Behind each outlet thread of an oil divider sits a check ball. This part backs up its spring and limits its lift. Depths run inward from the shoulder at the bottom of the outlet hole.

- Hole below the shoulder: M6 × 0.5, with a plain 6.3 mm mouth 0.8 mm deep; thread to 6.3 mm.
- Ball: 4 mm, its centre 5.97 mm deep when seated. It should lift about 1 mm.
- Spring: 3.3 mm outside diameter, touching the ball at 4.5 mm depth; fitted length 3.8 mm.
- Oil must still pass when the ball is fully lifted, at up to 0.3 l/min.
- Above the shoulder the hole is 8.8 mm wide. A pipe fitting needs the space beyond 3 mm.
- Assembly and removal are through the outlet.
- 30,000 a year.

One small screw can do both jobs. The spring sits in a 3.5 mm pocket whose floor lies 0.7 mm below the shoulder, which gives the 3.8 mm fitted length. The shank is 4 mm long, so the ball meets the pocket's rim after 1.0 mm of lift.

A ball on a round rim would close the outlet like a second valve. A slot across the tip, 1.6 mm wide and 1.2 mm deep, lets oil pass beside it. From there it leaves through a 2 mm hole, at about 1.6 m/s at full flow.

An 8 mm flange, 2.4 mm thick, stops on the shoulder, so the depth doesn't depend on the fitter. It holds a 2.5 mm hexagon socket.

30,000 a year suits cold heading in 23MnB4, pierced through, with a rolled thread. The thread stops one pitch short of the flange, inside the hole's plain mouth. It is tempered and zinc plated.

CAD program (CadQuery, mm):

```python
"""Retainer. Holds the spring in its pocket; the slot keeps the outlet open with the ball against its tip."""

import math
import cadquery as cq

CHECK_THREAD_D = 6  # M6 x 0.5
RETAINER_LONG, RETAINER_BORE, RETAINER_KEY, RETAINER_SOCKET, POCKET_D, POCKET_DEEP = 4, 2, 2.5, 2, 3.5, 3.3
FLANGE_D = 8
FLANGE_THICK = 2.4
SLOT_WIDE = 1.6
SLOT_DEEP = 1.2

retainer = (
    cq.Workplane("XY")
    .circle(FLANGE_D / 2)
    .extrude(FLANGE_THICK)
    .faces("<Z")
    .workplane()
    .circle(CHECK_THREAD_D / 2)
    .extrude(RETAINER_LONG)
    .faces(">Z")
    .workplane()
    .hole(RETAINER_BORE)
    .faces(">Z")
    .workplane()
    .polygon(6, RETAINER_KEY / math.cos(math.pi / 6))
    .cutBlind(-RETAINER_SOCKET)
    .faces("<Z")
    .workplane()
    .circle(POCKET_D / 2)
    .cutBlind(-POCKET_DEEP)
    .faces("<Z")
    .workplane()
    .rect(FLANGE_D, SLOT_WIDE)
    .cutBlind(-SLOT_DEEP)
)

result = retainer
```
